The idler end of a belt axis needs a housing that holds the pulley's axle 85 mm from the beam's end face and 88.7 mm above its underside, and lets it move 6 mm either way along the beam to tighten the belt. The 15 mm axle has flats 13 mm apart at one end, M12 nuts with 24 mm washers on both ends and M6 cross threads 35.2 mm either side of the middle; its bushes are 59.8 mm long together, and the belt pulls it toward the beam with 3,300 N at most. M8 screws join the housing to the beam at ±22.5 mm across and 22.5 and 67.5 mm up, belt runs 30 mm wide pass at 51 to 55 and 122 to 127 mm up, and two M8 buffer studs sit at ±22.5 mm, 141 mm up; yearly need 1,000. Two 10 mm sleeves, ±38.5 mm across and 22.5 mm up, locate the housing in the ends of the beam's side slots. An end panel with 2 mm tongues slides in from above, and M4 screws hold a flat cover on the top and the underside and a 110 mm round one on each side.

Two cheeks 60 mm apart, joined by a 12 mm wall at the beam, suit an upright extrusion in 6063-T6, cut 151 mm high and milled.

Each cheek gets a slot along the beam. One is 15.1 mm wide, and the axle enters there. The other is 13.1 mm wide, and guides the flats so that the cross threads stay in line with the tension screws. It is 32 mm long against 28, because the corners of the flats would otherwise meet its round ends.

Pockets 9 mm deep sink the nuts and leave 10.5 mm of cheek to clamp. The nuts close the cheeks by 0.2 mm onto the bushes, which squares and locks the axle. Two 6.6 mm holes for the tension screws run from the slots toward the outer end. They leave only about 2 mm of metal to the nut pockets and to the pulley's room, and 1 mm to the drill point of a cover screw's thread.

The model, in build123d:

```python
"""Return housing. The axle goes in through the wide slot, and its flats run in the narrow one.
x = 0 is the beam's end face, and the beam's underside lies at z = 4."""

from math import cos, radians, sin, tan
from build123d import *

GRID = 45
CELL = GRID / 2
BEAM_BOTTOM = 4
BEAM_Z = BEAM_BOTTOM + GRID
GUIDE_HOLE_D = 8.5
SLEEVE_D = 10
SLEEVE_SEAT = 6
LEAD_IN = 0.3
SLEEVE_AT = 16  # from a lower beam screw out to the sleeve, which stands in the end of the beam's side slot
PULLEY_X = 85
PULLEY_Z = 92.7
HEAD_L, HEAD_W, HEAD_H, HEAD_BOW, COVER_T = 160, 100, 151, 10, 4
HEAD_TOP = COVER_T + HEAD_H
HEAD_WALL, HEAD_ROOM, CHEEK_FROM, CHEEK_TO = 12, 60, 28, 141
PANEL_W = 83
PANEL_PLAY = 0.2
TONGUE_X, TONGUE_T, TONGUE_L = 148.6, 2, 2.6
WINDOW_W, WINDOW_H, WINDOW_R, WINDOW_Z = 36, 12, 4.5, 35.5
FACE_D, FACE_DEPTH, FACE_PCD = 110, 0.5, 98
FACE_Y, FACE_PLAY = HEAD_W / 2 - FACE_DEPTH, 0.6
COVER_SCREW_X = 82
COVER_SCREW_Y = 38
M4_TAP, M4_DRILL = 8.2, 9.4
BUFFER_Z = 145
SHOULDER_D = 74
TIE_HOLE_D = 6.6
AXLE_D = 15
AXLE_FLATS = 13
AXLE_SLOT_PLAY = 0.1
FLATS_RUN_OUT = 2  # the narrow slot runs on at each end, for the corners of the axle's flats
TENSION_Y, TENSION_TRAVEL, NUT_POCKET_W, NUT_POCKET, COVER_POCKET = 35.2, 6, 28, 9, 2
THREAD = {3: (0.5, 2.5), 4: (0.7, 3.3), 6: (1, 5), 8: (1.25, 6.8), 12: (1.75, 10.2)}
SIDES = (-1, 1)
UP = (Align.CENTER, Align.CENTER, Align.MIN)
DOWN = (Align.CENTER, Align.CENTER, Align.MAX)


def outline(points, radius=0, plane=Plane.XY):
    """A closed outline through points, with its corners rounded."""
    with BuildSketch(plane) as sketch:
        with BuildLine():
            if radius:
                FilletPolyline(*points, radius=radius, close=True)
            else:
                Polyline(*points, close=True)
        make_face()
    return sketch.sketch


def symmetric(half):
    """The points of a half outline and of its mirror image about the upright axis."""
    return [*half, *[(-u, v) for u, v in reversed(half)]]


def turned(points):
    """The half section, (radius, z), of a round piece."""
    return outline(points, plane=Plane.XZ)


def polar(radius, angle):
    return radius * cos(radians(angle)), radius * sin(radians(angle))


def bolt_circle(diameter, count, start=0):
    return [polar(diameter / 2, start + k * 360 / count) for k in range(count)]


def tapped_hole(d, tap, drill):
    """A blind tapped hole down from z = 0, with the drill's point."""
    core = THREAD[d][1] / 2
    with BuildPart() as hole:
        revolve(turned([(0, 0), (d / 2, 0), (d / 2, -tap), (core, -tap), (core, -drill), (0, -drill - core * tan(radians(20)))]), Axis.Z)
    return hole.part


def sleeve_seat():
    """The blind seat of a sleeve, down from z = 0, with its lead-in."""
    r = SLEEVE_D / 2
    with BuildPart() as seat:
        revolve(turned([(0, 0), (r + LEAD_IN, 0), (r, -LEAD_IN), (r, -SLEEVE_SEAT), (0, -SLEEVE_SEAT)]), Axis.Z)
    return seat.part


HEAD_SCREWS = [(side * CELL, BEAM_Z + level * CELL) for side in SIDES for level in SIDES]
HEAD_SLEEVES = [(side * (CELL + SLEEVE_AT), BEAM_Z - CELL) for side in SIDES]
HEAD_BUFFERS = [(side * CELL, BUFFER_Z) for side in SIDES]
HEAD_WINDOWS = [(0, PULLEY_Z + run * WINDOW_Z) for run in SIDES]
COVER_SCREWS = [(COVER_SCREW_X, side * COVER_SCREW_Y) for side in SIDES]
FACE_HOLES = bolt_circle(FACE_PCD, 3)


def head_face(side):
    """The round seating face on one side of a head, looking outward."""
    return Plane((PULLEY_X, side * FACE_Y, PULLEY_Z), x_dir=(1, 0, 0), z_dir=(0, side, 0))


def head_outline():
    corner = HEAD_L - HEAD_BOW
    with BuildSketch() as sketch:
        with BuildLine():
            Polyline((corner, HEAD_W / 2), (0, HEAD_W / 2), (0, -HEAD_W / 2), (corner, -HEAD_W / 2))
            ThreePointArc((corner, -HEAD_W / 2), (HEAD_L, 0), (corner, HEAD_W / 2))
        make_face()
        fillet(sketch.vertices(), 2)
    return sketch.sketch


def head_section():
    """A U, open toward the outer end, with a groove in each cheek for the end panel."""
    wide, narrow = HEAD_W / 2 - HEAD_WALL, HEAD_ROOM / 2
    room = symmetric([(wide, HEAD_WALL), (wide, CHEEK_FROM), (narrow, CHEEK_FROM), (narrow, CHEEK_TO), (PANEL_W / 2, CHEEK_TO), (PANEL_W / 2, HEAD_L + 5)])
    with BuildSketch() as section:
        add(head_outline())
        add(outline(room, 0.8), rotation=-90, mode=Mode.SUBTRACT)
        with Locations((TONGUE_X, 0)):
            RectangleRounded(TONGUE_T + 2 * PANEL_PLAY, PANEL_W + 2 * (TONGUE_L + PANEL_PLAY), 0.5, mode=Mode.SUBTRACT)
    return section.sketch


def head_housing():
    """The housing before its slots and pockets: belt windows, holes toward the beam and the two seating faces."""
    with BuildPart() as housing:
        extrude(Plane.XY.offset(COVER_T) * head_section(), HEAD_H, dir=(0, 0, 1))
        with BuildSketch(Plane.YZ):
            with Locations(*HEAD_WINDOWS):
                RectangleRounded(WINDOW_W, WINDOW_H, WINDOW_R)
            with Locations(*HEAD_SCREWS):
                Circle(GUIDE_HOLE_D / 2)
            with Locations(*HEAD_BUFFERS):
                Circle(4)
        extrude(amount=HEAD_WALL, mode=Mode.SUBTRACT)
        with Locations(*[Plane((0, y, z), z_dir=(-1, 0, 0)) for y, z in HEAD_SLEEVES]):
            add(sleeve_seat(), mode=Mode.SUBTRACT)
        with Locations(*[Plane((x, y, z), z_dir=(0, 0, way)) for x, y in COVER_SCREWS for z, way in ((COVER_T, -1), (HEAD_TOP, 1))]):
            add(tapped_hole(4, M4_TAP, M4_DRILL), mode=Mode.SUBTRACT)
        with Locations(*[head_face(side) for side in SIDES]):
            Cylinder((FACE_D + FACE_PLAY) / 2, 1, align=UP, mode=Mode.SUBTRACT)
    return housing.part


AXLE_SLOT_L, NUT_POCKET_L = AXLE_D + 2 * TENSION_TRAVEL + 1, NUT_POCKET_W + 2 * TENSION_TRAVEL
AXLE_SLOTS = {-1: (AXLE_SLOT_L, AXLE_D + AXLE_SLOT_PLAY), 1: (AXLE_SLOT_L + 2 * FLATS_RUN_OUT, AXLE_FLATS + AXLE_SLOT_PLAY)}

with BuildPart() as housing:
    add(head_housing())
    for side in SIDES:
        for length, width, depth in ((*AXLE_SLOTS[side], FACE_Y), (NUT_POCKET_L, NUT_POCKET_W, NUT_POCKET)):
            with BuildSketch(head_face(side)):
                SlotOverall(length, width)
            extrude(amount=-depth, mode=Mode.SUBTRACT)
    with Locations(*[head_face(side) for side in SIDES]):
        Cylinder(SHOULDER_D / 2, COVER_POCKET, align=DOWN, mode=Mode.SUBTRACT)
        with Locations(*FACE_HOLES):
            add(tapped_hole(4, M4_TAP, M4_DRILL), mode=Mode.SUBTRACT)
    with BuildSketch(Plane.YZ.offset(PULLEY_X)):
        with Locations(*[(side * TENSION_Y, PULLEY_Z) for side in SIDES]):
            Circle(TIE_HOLE_D / 2)
    extrude(amount=CHEEK_TO - PULLEY_X, mode=Mode.SUBTRACT)

result = housing.part
```
